- Base of a tow tractor's hitch. It joins the coupling jaws to the rear of the machine.
- Datum: centreline, height above the floor.
- Four jaws stand on its rear face, each 160 mm wide and 19 mm thick, with undersides at 232, 300, 368 and 436 mm.
- Two upright ribs, 12.7 mm thick, stand beside the jaws at ±112 mm, from height 265 to 455.
- In front is the column's sheet wall, flat to ±320 mm. Behind that wall a frame plate has M12 threads at ±170 mm, heights 262 and 492.
- Load: a 2,000 N rearward snatch in any gap between jaws.
- The hitch must come off for replacement after damage.
- 120 a year.

The threads are 340 mm apart and the jaws fill only the middle 160 mm, so the plate works as a beam between its bolts. The worst pull is in the lowest gap. Suppose only the strip behind the two lowest jaws helps, 87 mm high: the bending is 2,000 × (340 / 4 − 160 / 8) = 130 Nm, and 87 × 12.7² / 6 = 2,340 mm³ gives 56 MPa.

That suits 12.7 mm S235, which also takes the jaws' heavy welds well. Laser cutting gives outline and holes in one go.

The plate measures 400 × 290 mm. Its lower edge is level with the lowest jaw's underside, and each hole lies 30 mm from two edges. The holes are 13.5 mm, since welding pulls the plate slightly and four M12 screws must still start by hand. Corners of 20 mm radius spare shins.

The part in CadQuery (millimetres):

```python
"""Hitch plate."""

import cadquery as cq


def both(value):
    return (-value, value)


def grid(us, vs):
    return [(u, v) for u in us for v in vs]


THICK = 12.7
CLEAR = {3: 3.4, 4: 4.5, 5: 5.5, 6: 6.6, 8: 9, 10: 11, 12: 13.5}
HITCH_Y, HITCH_Z = 200, (232, 522)
HITCH_BOLTS = grid(both(170), (262, 492))

plate = (
    cq.Workplane("YZ")
    .center(0, sum(HITCH_Z) / 2)
    .rect(2 * HITCH_Y, HITCH_Z[1] - HITCH_Z[0])
    .extrude(-THICK)
    .edges("|X")
    .fillet(20)
)
bolts = cq.Workplane("YZ").pushPoints(HITCH_BOLTS).circle(CLEAR[12] / 2).extrude(-THICK)

result = plate.cut(bolts)
```
